- The fastest reduction gear in a micro servo: it takes the motor's turn and passes it on slower. Heights in mm from the face it stands on.
- Runs on a fixed 0.8 pin.
- Driven by a 10-tooth pinion: module 0.15, 20°, shift +0.45, 1.93 over tips, height -0.1 to 1.2, centres 3.6. Ratio 3.8:1.
- Drives a 30-tooth wheel: module 0.2, 20°, shift -0.45, 6.24 over tips, height 0.85 to 1.45, centres 3.9. Ratio 3.33:1. This wheel is dropped in from above afterwards.
- Another gear stands on its top at height 1.7.
- Room round the pin: radius 3.1.
- 7,500 rpm under load, both directions, at up to 2 N mm; greased.
- 60,000 a year.

The ratios ask for 38 teeth below and 9 above, with the small teeth running right down to the wheel. A hob would hit the wheel before finishing them. Metal injection moulding forms both sets in one piece and needs no press joint round a pinion whose root is only 1.4 mm across.

Load is slight: 2 / 0.9 = 2.2 N on the pinion. Wear at 7,500 rpm counts for more, so the material is 16MnCr5, case-hardened.

The wheel is 0.6 mm thick, which leaves 0.25 mm under the next wheel. The pinion fills the height up to 1.7 mm. Its +0.45 shift matches the driven wheel and thickens the roots of nine teeth. The wheel is shifted -0.45 and thinned by 0.035 mm for backlash.

The bore is reamed to 0.81 mm, 0.01 over the pin. A 0.15 mm chamfer on the pinion's top helps the next wheel find its teeth.

The part in CadQuery (millimetres):

```python
"""First gear."""

from math import acos, cos, pi, radians, sin, tan
import cadquery as cq

LEAD_IN = 0.1
WHEEL_38 = (0.15, 38, -0.45, 5.87, 0.035)
PINION_9 = (0.2, 9, 0.45, 2.35, 0)
PRESSURE_ANGLE, DEDENDUM, PINION_DEDENDUM = 20, 1.25, 1.45  # the pinions' deeper roots clear the wheels' tips at close centres
GEAR_BORE = 0.81
WHEEL_T = 0.6
WHEEL_GAP = 0.25
FAST_GEAR_L = 2 * (WHEEL_T + WHEEL_GAP)
BREAK, TOOTH_LEAD_IN = 0.05, 0.15


def teeth(gear, z=0, angle=PRESSURE_ANGLE):
    """The outline of an involute gear with a tooth on +x, at height z. Gears have round roots."""
    module, count, shift, outside, backlash = gear
    pitch_r = module * count / 2
    base_r = pitch_r * cos(radians(angle))
    dedendum = PINION_DEDENDUM if shift > 0 else DEDENDUM
    root_r, tip_r = pitch_r - module * (dedendum - shift), outside / 2
    thick = module * (pi / 2 + 2 * shift * tan(radians(angle))) - backlash

    def involute(a):
        return tan(a) - a

    def at(r, side, turn=0):
        half = thick / (2 * pitch_r) + involute(radians(angle)) - involute(acos(min(base_r / r, 1)))
        return r * cos(turn + side * half), r * sin(turn + side * half)

    foot_r = max(base_r, root_r + module / 4)
    steps = 4 if foot_r == base_r else 2  # a flank that starts on the base circle takes two arcs
    radii = [foot_r + (tip_r - foot_r) * (k / steps) ** 1.4 for k in range(steps + 1)]
    outline = cq.Workplane("XY", origin=(0, 0, z)).moveTo(*at(foot_r, -1))
    for tooth in range(count):
        turn = 2 * pi * tooth / count
        for k in range(0, steps, 2):
            outline = outline.threePointArc(at(radii[k + 1], -1, turn), at(radii[k + 2], -1, turn))
        outline = outline.threePointArc(at(tip_r, 0, turn), at(tip_r, 1, turn))
        for k in range(steps, 0, -2):
            outline = outline.threePointArc(at(radii[k - 1], 1, turn), at(radii[k - 2], 1, turn))
        outline = outline.threePointArc(
            at(root_r, 0, turn + pi / count), at(foot_r, -1, turn + 2 * pi / count)
        )
    return outline.close()


def lathe(points):
    """A half section (radius, height) revolved about z."""
    return cq.Workplane("XZ").polyline(points).close().revolve(360, (0, 0), (0, 1))


def tip_chamfer(d, top, size):
    """What a chamfer takes off the upper ends of teeth."""
    return lathe([(d / 2 - size, top), (d / 2 + BREAK, top - size - BREAK), (d / 2 + BREAK, top)])


wheel = WHEEL_38
wheel_t = WHEEL_T
pinion = PINION_9
length = FAST_GEAR_L

bore = lathe([
    (0, 0),
    (GEAR_BORE / 2 + LEAD_IN, 0),
    (GEAR_BORE / 2, LEAD_IN),
    (GEAR_BORE / 2, length),
    (0, length),
])

result = (
    teeth(wheel).extrude(wheel_t)
    .union(teeth(pinion, wheel_t).extrude(length - wheel_t))
    .cut(tip_chamfer(pinion[3], length, TOOTH_LEAD_IN))
    .cut(bore)
)
```
